A prosthetic hand closes this one driven finger against a fixed thumb. Take the knuckle axis as datum, with X along the open finger and Z toward the back of the hand. The finger is carried by a 7.4 mm wide wheel on that axis. Two 3 mm steel posts stand 15 mm out of a flat on the wheel, 9 mm from the axis; they are 5.2 mm apart in the plane of swing and lean 6° toward the palm. Fork cheeks beside the wheel, 17 mm wide overall, are rounded to 5.5 mm about the axis, and the finger must clear them over a 72° swing. A silicone pad with an inner bead is stretched over the tip and meets the thumb about 50 mm from the axis. The drive closes it with up to 0.80 N m; the finger must survive 1.31 N m at the knuckle from a load 60 mm out. Wearers handle wet things with it. We need 20 a year.

At 20 a year a curved finger is best printed. Resin gives a smooth skin, and standing the print on its root lets the post holes drain.

The root is cut back to 6.1 mm from the axis, 0.6 mm clear of the cheeks. A 7.7 mm slot goes on to 9 mm, so the finger straddles the wheel and seats on its flat.

The posts are bonded, so their holes are 3.2 mm, which leaves 0.1 mm all round for glue, and 16 mm deep for posts of 15 mm. About 2 mm of resin remains outside them at the root. There the finger is 7.4 mm in radius. With 1.31 N m at the knuckle the bending moment 11 mm out is 1.07 N m, and 1,070 / 300 mm³ gives about 3.6 MPa.

The last joint bends 55° toward the palm, so that the pad and not the nail side meets the thumb. A groove round it, 3 mm from the pad's rim, holds the bead.

The part in CadQuery (millimetres):

```python
"""Index finger."""

import math
import cadquery as cq

INDEX = [(4, 0, 0.5, 7), (11, 0, -0.3, 7.4), (20.5, 0, -2, 8.2), (33, 0, -2.2, 7.2), (40.5, 0, -3, 6.9)]  # from the knuckle
INDEX_TIP = ((45.5, 0, -7), 55, [(0, 6.7), (6, 6.7), (12, 6.4)])
PAD_BEAD = (3, 0.9)  # distance from the rim, radius: it sits in a groove round the tip
SECTOR_W = 7.4
SECTOR_FLAT = 9
POST_D, POST_L, POST_PITCH, POST_DEPTH, POST_ANGLE = 3, 20, 5.2, 5, 6
CHEEK_R = 5.5


def loop(points):
    edge = cq.Edge.makeSpline(points, periodic=True, parameters=list(range(len(points) + 1)))
    return cq.Wire.assembleEdges([edge])


def faired(rows, step):
    """Rows at even steps, on a smooth curve through the given ones."""
    runs = [math.dist(a, b) for a, b in zip(rows, rows[1:])]
    rates = [[(v - u) / h for u, v in zip(a, b)] for a, b, h in zip(rows, rows[1:], runs)]
    slopes = [rates[0], *([(p * k + q * h) / (h + k) for p, q in zip(a, b)] for a, b, h, k in zip(rates, rates[1:], runs, runs[1:])), rates[-1]]
    out, count = [], round(sum(runs) / step)
    for i in range(count + 1):
        s, k = i * sum(runs) / count, 0
        while k < len(runs) - 1 and s > runs[k]:
            s, k = s - runs[k], k + 1
        t, h = s / runs[k], runs[k]
        out.append([(1 + 2 * t) * (1 - t) ** 2 * a + t * (1 - t) ** 2 * h * p + t * t * (3 - 2 * t) * b + t * t * (t - 1) * h * q for a, b, p, q in zip(rows[k], rows[k + 1], slopes[k], slopes[k + 1])])
    return out


def tip_place(tip):
    """The last joint of a digit, with Z along it."""
    return cq.Location(tip[0], (0, 90 + tip[1], 0))


def digit(rows, tip):
    """Round sections along a finger, closed by a dome."""
    rows = [*rows, *((*(tip_place(tip) * cq.Location((0, 0, s))).toTuple()[0], r) for s, r in tip[2])]
    end, r = cq.Vector(*rows[-1][:3]), rows[-1][3]
    way = (end - cq.Vector(*rows[-2][:3])).normalized()
    dome = [
        (*(end + way * (r * math.sin(math.radians(a)))).toTuple(), r * math.cos(math.radians(a)))
        for a in (30, 55, 72, 86)
    ]
    rows = faired([*rows, *dome], 3)
    sections = []
    for k, row in enumerate(rows):
        way = (cq.Vector(*rows[min(k + 2, len(rows) - 1)][:3]) - cq.Vector(*rows[max(k - 2, 0)][:3])).normalized()
        up = way.cross(cq.Vector(0, 1, 0)).normalized()
        side = up.cross(way)
        sections.append(loop([
            cq.Vector(*row[:3]) + (up * math.sin(a) - side * math.cos(a)) * row[3]
            for a in (j * math.pi / 4 for j in range(8))
        ]))
    return sections


def tip_groove(tip):
    (s0, r0), (s1, r1) = tip[2][:2]
    groove = (
        cq.Workplane("XZ")
        .moveTo(r0 + (r1 - r0) * (PAD_BEAD[0] - s0) / (s1 - s0), PAD_BEAD[0])
        .circle(PAD_BEAD[1])
        .revolve(360, (0, 0, 0), (0, 1, 0))
        .rotate((0, 0, 0), (0, 0, 1), 25)
    )
    return groove.val().moved(tip_place(tip))


def post_hole(side):
    """A hole for a post, out from the wheel's flat, with a lead-in."""
    r, depth, lead = (POST_D + 0.2) / 2, POST_L - POST_DEPTH + 1, 0.3
    return (
        cq.Workplane("XZ", origin=(SECTOR_FLAT, 0, side * POST_PITCH / 2))
        .polyline([(0, 0), (0, r + lead), (lead, r), (depth, r), (depth, 0)])
        .close()
        .revolve(360, (0, 0, 0), (1, 0, 0))
    )


def on_wheel(tool):
    return tool.rotate((0, 0, 0), (0, 1, 0), POST_ANGLE)


def make_index_finger():
    finger = cq.Workplane(obj=cq.Solid.makeLoft(digit(INDEX, INDEX_TIP)))
    finger = finger.cut(tip_groove(INDEX_TIP))
    finger = finger.cut(on_wheel(cq.Workplane().box(2 * (CHEEK_R + 0.6), 30, 30)))
    finger = finger.cut(on_wheel(cq.Workplane().box(2 * SECTOR_FLAT, SECTOR_W + 0.3, 30)))
    for side in (-1, 1):
        finger = finger.cut(on_wheel(post_hole(side)))
    return finger


result = make_index_finger()
```
